- Holds a downward-looking drop sensor just inside the rear face of a robot's cover, and one clip for a 5 mm lead.
- Datum: the cover's middle plane and the inside of its rear face.
- Fixed by two M4 screws from outside, at x = ±34. The sensor's mounting face lies 21 mm above them.
- The 0.3 kg sensor hangs from two M5 screws put in from above, at x = ±14, 31 mm from the rear face. Its body is 48 mm wide and comes within 7 mm of that face.
- The lead clip hangs from an M5 stud at x = −35, 61.5 mm from the face, and reaches 16.2 mm further forward.
- Nobody can hold a nut behind the cover.
- Shocks from kerbs, spray from below.
- 100 a year.

An angle does the whole job: a shelf 90 mm wide and 80 mm deep, and a 36 mm leg against the rear face. It is laser-cut from 3.04 mm DC01, bent once and painted, as bare DC01 would rust in the spray. The sensor weighs 3 N, so strength is no question; the thickness keeps its aim steady over kerbs.

As no one can reach a nut, the leg has two 5.4 mm holes for clinch nuts M4, and the shelf a 5 mm hole for a pressed-in stud. The sensor's own screws pass through 5.5 mm holes from above.

The leg's inner face is 3 mm from the cover, which leaves 4 mm to the sensor. The nuts at x = ±34 lie outside its 48 mm body. The shelf runs forward to 80 mm, 2 mm past the end of the lead clip, so the clip is covered from above.

CAD program (CadQuery, mm):

```python
"""Rear bracket. The rear drop sensor hangs under it.
Drawn in the robot's axes: x = 0 is the cover's middle plane, y = 698 the inside of its rear face, and -y is forward.
z runs up from the ground; the M4 screws lie at z = 572."""

import cadquery as cq

BRACKET = 3.04
CLEAR = {3: 3.4, 4: 4.5, 5: 5.5, 6: 6.6, 8: 9, 10: 11, 12: 13.5}
CLINCH = {4: (5.4, 0.9, 7.9, 2), 5: (6.4, 0.9, 8.7, 2)}  # shank, its length, body, its height
COVER_Y = 698
REAR_DROP_Y = 667
REAR_DROP_Z = 593
REAR_BRACKET, REAR_SCREW = (45, 618, 560), (34, 572)  # half width, front edge, lower edge; x, z
CLIP_STUD = (5, 12)
CLIP_WALL = 2.3
CLIP_ROOM = 6.7
LEAD_D = 5
SONAR_LANE = (-35, 625)  # a lane: x and y of its clip
DROP_SCREWS = [(-14, 0), (14, 0)]


def clip_axis(bundle):
    """From the stud's axis to the bundle's."""
    return bundle / 2 + CLIP_WALL + CLIP_ROOM


(half, front, low), top = REAR_BRACKET, REAR_DROP_Z + BRACKET

# The sheet's section, with an inside radius of one thickness
bracket = (
    cq.Workplane("YZ")
    .moveTo(front, top)
    .lineTo(COVER_Y - 2 * BRACKET, top)
    .tangentArcPoint((COVER_Y, top - 2 * BRACKET), relative=False)
    .lineTo(COVER_Y, low)
    .lineTo(COVER_Y - BRACKET, low)
    .lineTo(COVER_Y - BRACKET, top - 2 * BRACKET)
    .tangentArcPoint((COVER_Y - 2 * BRACKET, top - BRACKET), relative=False)
    .lineTo(front, top - BRACKET)
    .close()
    .extrude(half, both=True)
)

# Drop sensor screws and the sonar lane's clip stud
upper_face = cq.Workplane("XY", origin=(0, 0, top))
bracket = (
    bracket.copyWorkplane(upper_face)
    .pushPoints([(x, REAR_DROP_Y) for x, _ in DROP_SCREWS])
    .hole(CLEAR[5], BRACKET)
)
bracket = (
    bracket.copyWorkplane(upper_face)
    .pushPoints([(SONAR_LANE[0], SONAR_LANE[1] + clip_axis(LEAD_D))])
    .hole(CLIP_STUD[0], BRACKET)
)

# Clinch nuts for the M4 screws
bracket = (
    bracket.copyWorkplane(cq.Workplane("XZ", origin=(0, COVER_Y - BRACKET, 0)))
    .pushPoints([(-REAR_SCREW[0], REAR_SCREW[1]), REAR_SCREW])
    .hole(CLINCH[4][0], BRACKET)
)

result = bracket
```
